Design the front cross member of a desktop laser engraver's frame; 20,000 are needed a year. It fits between two 20 mm square side beams whose inner faces are 470 mm apart, with its top flush with theirs. An M5 screw comes through each side beam on the centreline and enters this part by 8 mm. Two feet lie against its front face and are held by M5 screws on the centreline, 215 mm to the left of its middle and 115 mm to the right. A switch lead 2 mm thick must run along the front without hanging loose. Users read a 450 mm millimetre scale from above, its zero 232 mm left of the middle. Someone may lean on the middle with 490 N.

A 20 mm square extrusion in 6063-T6, sawn to 470 mm, gives the section without machining its length. The slots face front and rear. The front one takes nuts for the feet at any position and holds the lead, while the top stays closed for the scale. The 4.2 mm core is tapped M5 at both ends, 12 mm deep for 8 mm of screw.

Slots at the sides also cost little stiffness under a downward load. The second moment is about 10,000 mm⁴, so 490 × 470 / 4 × 10 / 10,000 gives 58 MPa, against a yield of about 170 MPa.

The scale is V-cut 0.2 mm deep into the top's rear edge. Ticks are 2 mm long for millimetres, 3 mm for fives and 4 mm for tens. They are engraved after anodising, so that bare metal shows bright against the colour.

The part in CadQuery (millimetres):

```python
"""Front beam."""

import cadquery as cq

FRAME_W = 510
BEAM = 20
CROSS_L = FRAME_W - 2 * BEAM
BEAM_R, CORE_D = 0.5, 4.2
SLOT_MOUTH, SLOT_FLOOR, SLOT_LIP = 4.6, 3.5, 8.2
V_SLOT = [(SLOT_MOUTH, 10), (3.1, 8.5), (3.1, SLOT_LIP), (5.5, SLOT_LIP), (5.5, 6.2), (3.1, SLOT_FLOOR)]  # 20 series V-slot, half
BEAM_VOID = [(5, -3.4), (7.7, -6.3), (7.7, 6.3), (5, 3.4)]
CROSS_END_THREAD = 12
RULE_L, TICK_DEPTH, TICK_L = 450, 0.2, (2, 3, 4)  # millimetres, fives, tens
FRONT_RULE_ZERO = -232


def mirrored(half):
    """Closes the right half of an outline about x = 0."""
    return [*half, *[(-x, y) for x, y in reversed(half)]]


def tick_length(k):
    return TICK_L[2] if k % 10 == 0 else TICK_L[1] if k % 5 == 0 else TICK_L[0]


def rule(zero):
    """The V-cut ticks of a rule along the top rear edge of a beam."""
    ticks = []
    for k in range(RULE_L + 1):
        vee = [(zero + k + u, BEAM / 2 + v) for u, v in ((-2 * TICK_DEPTH, TICK_DEPTH), (0, -TICK_DEPTH), (2 * TICK_DEPTH, TICK_DEPTH))]
        tick = cq.Workplane("XZ", origin=(0, BEAM / 2, 0)).polyline(vee).close().extrude(tick_length(k))
        ticks.append(tick.val())
    return cq.Compound.makeCompound(ticks)


def make_rear_beam():
    """V-slots to the front and rear, closed top and bottom, and a core that takes an M5 tap."""
    end = cq.Plane(origin=(-CROSS_L / 2, 0, 0), xDir=(0, 0, 1), normal=(1, 0, 0))
    slot = cq.Workplane(end).polyline(mirrored(V_SLOT)).close().extrude(CROSS_L)
    void = cq.Workplane(end).polyline(BEAM_VOID).close().extrude(CROSS_L).edges("|X").fillet(0.5)
    core = cq.Workplane(end).circle(CORE_D / 2).extrude(CROSS_L)

    beam = cq.Workplane("XY").box(CROSS_L, BEAM, BEAM).edges("|X").fillet(BEAM_R).cut(core)
    for angle in (0, 180):
        beam = beam.cut(slot.rotate((0, 0, 0), (1, 0, 0), angle))
        beam = beam.cut(void.rotate((0, 0, 0), (1, 0, 0), angle))
    for side in ("<X", ">X"):
        beam = beam.faces(side).workplane(origin=(0, 0, 0)).hole(5, CROSS_END_THREAD)
    return beam


result = make_rear_beam().cut(rule(FRONT_RULE_ZERO))
```
